The upright carries a robot arm's shoulder drive above its turntable. From the shoulder axis at the drive's output face, with z pointing away from the drive, that output has an 18 mm pilot, six M5 threads and two 6 mm dowels at 30° to x on a 41 mm circle, under a 50 mm guard disc 4 mm thick; the turntable lies 51 mm below, with M5 screws coming up at x ±10 and ±22, z 11.5, and 6 mm dowels at x ±16, z 5. A 3.2 mm cable rises from the turntable at x 0, z 7 and must reach the axis unseen, behind a cover with an M3 screw 45.5 mm below the axis, and a zero gauge screws into the top with M4, z 4.5. The shoulder twists it with 176 N m at peak and slewing with 157; 100 a year, outdoors.

This is an arch 56 mm wide and 18 mm thick, milled from 6061. One solid piece holds both sets of dowel holes in true position.

The shoulder's torque tries to lift one end of the foot. About its edge, the farthest screw takes 176,000 × 50 / (6² + 18² + 38² + 50²) = 2.0 kN, or 144 N/mm² in an M5. The tapped holes are 15 mm deep.

Slewing torque goes through the two foot dowels, 32 mm apart: 4.9 kN each if friction gave nothing, or 136 N/mm² on 6 mm of depth.

Around the axis a 51 mm recess leaves an 8 mm floor for the guard and the screws, with a rim of 2.5 mm at the sides. The cable climbs an 8 mm hole from the foot into a 7 mm groove, which leads it to the hollow axis.

The dowel holes at the output are 0.02 mm loose, so the drive can be taken off again.

The part in FreeCAD (millimetres):

```python
"""Shoulder upright. z = 0 lies on the shoulder's output hub."""

from math import cos, radians, sin

import FreeCAD as App
import Part
from FreeCAD import Vector

CLEAR = {3: 3.4, 4: 4.5, 5: 5.5, 6: 6.6}
SINK = {3: 6, 4: 8, 5: 9.5, 6: 11}  # counterbores for socket heads
TURNTABLE_T = 10
SHOULDER_RISE = 61
UPRIGHT_T = 18
UPRIGHT_W = 56
UPRIGHT_SCREWS, UPRIGHT_DOWELS = [(x, 11.5) for x in (-22, -10, 10, 22)], [(x, 5) for x in (-16, 16)]  # in its foot: along, and from the shoulder's side
LINK_FLOOR = 8
LEAD_GROOVE = 7
LEAD_FLOOR = 3
LEAD_WAY = 8
PILOT_D = 18
DOWEL_PLAY = 0.02
DOWEL_ANGLE = 30
LINK_SCREW = 5
LINK_PCD = 41
DOWEL = 6

DOWN = Vector(0, 0, -1)
INTO_FOOT = Vector(0, 1, 0)
THROUGH = UPRIGHT_T + 1


def bolt_circle(pcd, count, z, start=0):
    """Places round the z axis."""
    angles = [radians(start + 360 * k / count) for k in range(count)]
    return [Vector(pcd / 2 * cos(a), pcd / 2 * sin(a), z) for a in angles]


def drill(shape, places, way, d, depth):
    """Holes into the shape, from each place along the given way."""
    return shape.cut([Part.makeCylinder(d / 2, depth, place, way) for place in places])


RISER = LEAD_FLOOR + LEAD_WAY / 2  # the cable's way up the upright, from the shoulder's side


def lead_slot(y0, y1, z):
    r = LEAD_GROOVE / 2
    low, high = y1 + r, y0 - r
    return Part.Face(Part.Wire([
        Part.Arc(Vector(-r, low, z), Vector(0, y1, z), Vector(r, low, z)).toShape(),
        Part.LineSegment(Vector(r, low, z), Vector(r, high, z)).toShape(),
        Part.Arc(Vector(r, high, z), Vector(0, y0, z), Vector(-r, high, z)).toShape(),
        Part.LineSegment(Vector(-r, high, z), Vector(-r, low, z)).toShape(),
    ]))


UPRIGHT_FOOT = SHOULDER_RISE - TURNTABLE_T
UPRIGHT_GROOVE, COVER_FOOT_SCREW = (0, -25), (0, 5.5 - UPRIGHT_FOOT)


def arch(width, foot):
    r = width / 2
    return Part.Face(Part.Wire([
        Part.LineSegment(Vector(-r, -foot, 0), Vector(r, -foot, 0)).toShape(),
        Part.LineSegment(Vector(r, -foot, 0), Vector(r, 0, 0)).toShape(),
        Part.Arc(Vector(r, 0, 0), Vector(0, r, 0), Vector(-r, 0, 0)).toShape(),
        Part.LineSegment(Vector(-r, 0, 0), Vector(-r, -foot, 0)).toShape(),
    ]))


guard_d = LINK_PCD + SINK[LINK_SCREW] - 0.5

upright = arch(UPRIGHT_W, UPRIGHT_FOOT).extrude(Vector(0, 0, UPRIGHT_T))
upright = drill(upright, [Vector(0, 0, UPRIGHT_T)], DOWN, guard_d + 1, UPRIGHT_T - LINK_FLOOR)
upright = upright.cut(lead_slot(*UPRIGHT_GROOVE, LEAD_FLOOR).extrude(Vector(0, 0, UPRIGHT_T)))
upright = drill(upright, [Vector(0, -UPRIGHT_FOOT, RISER)], INTO_FOOT, LEAD_WAY, 30)
upright = drill(upright, [Vector(0, 0, UPRIGHT_T)], DOWN, PILOT_D, THROUGH)
upright = drill(upright, bolt_circle(LINK_PCD, 6, UPRIGHT_T), DOWN, CLEAR[LINK_SCREW], THROUGH)
upright = drill(upright, bolt_circle(LINK_PCD, 2, UPRIGHT_T, DOWEL_ANGLE), DOWN, DOWEL + DOWEL_PLAY, THROUGH)
upright = drill(upright, [Vector(x, -UPRIGHT_FOOT, z) for x, z in UPRIGHT_SCREWS], INTO_FOOT, 5, 15)
upright = drill(upright, [Vector(x, -UPRIGHT_FOOT, z) for x, z in UPRIGHT_DOWELS], INTO_FOOT, DOWEL, DOWEL + 0.5)
upright = drill(upright, [Vector(*COVER_FOOT_SCREW, UPRIGHT_T)], DOWN, 3, 6)
upright = drill(upright, [Vector(0, UPRIGHT_W / 2, 4.5)], Vector(0, -1, 0), 4, 4)  # for the gauge that sets the shoulder's zero

result = upright
Part.show(result)
```
